Customers recognise the servo by the label on its side, and our returns bench wants to see whether someone has opened it. The label goes on one flat side of a black nylon case, 23 mm long with 0.5 mm corner radii. Measured from the bottom face, the side is flat within 0.1 mm up to 21.8 mm, with joints between case parts at 6.3 and 16.5 mm.

The body is 12.0 mm wide and must still drop into a 12.5 mm panel opening with the label on. It will be handled with greasy fingers and put on by hand, 300,000 times a year.

PET film suits greasy hands better than paper, but plain PET doesn't tear when the case is opened: it peels off whole and can be stuck back, and the returns bench sees nothing. So the label is die cut from tamper-evident self-adhesive PET, which leaves a mark where it is lifted, in a fine pattern that shows even on a narrow strip.

The label is 20 x 16 mm, and is put on with its middle 11.4 mm above the bottom face, halfway between the joints. The height is more than the 10.2 mm between the joints, so one label crosses both: it reaches from 3.4 to 19.4 mm, with 2.9 mm on each cover. A label 12.8 mm high with its middle at 10.6 mm would end at 17.0 mm and have only 0.5 mm on the top cover: put on 0.5 mm too low, it wouldn't seal that joint.

The length leaves 1.5 mm at each end, but the corner radius takes 0.5 mm of that, so the label may be 1 mm off lengthways before it meets a corner radius. With a length of 21.2 mm, hand placing would run it over a corner when it was more than 0.4 mm off.

Film of 0.1 mm brings the body to 12.1 mm, which still drops into the opening. The corners are rounded to 0.5 mm, because sharp ones lift first.

CAD program (build123d, mm):

```python
"""Side label."""

from build123d import *

FILM = 0.1  # tamper-evident self-adhesive PET
SIDE_LABEL_L = 20
SIDE_LABEL_W = 16  # across both joints, with its middle 11.4 above the bottom face
LABEL_R = 0.5
length = SIDE_LABEL_L
width = SIDE_LABEL_W

with BuildPart() as film:
    with BuildSketch():
        RectangleRounded(length, width, LABEL_R)
    extrude(amount=FILM)

result = film.part
```
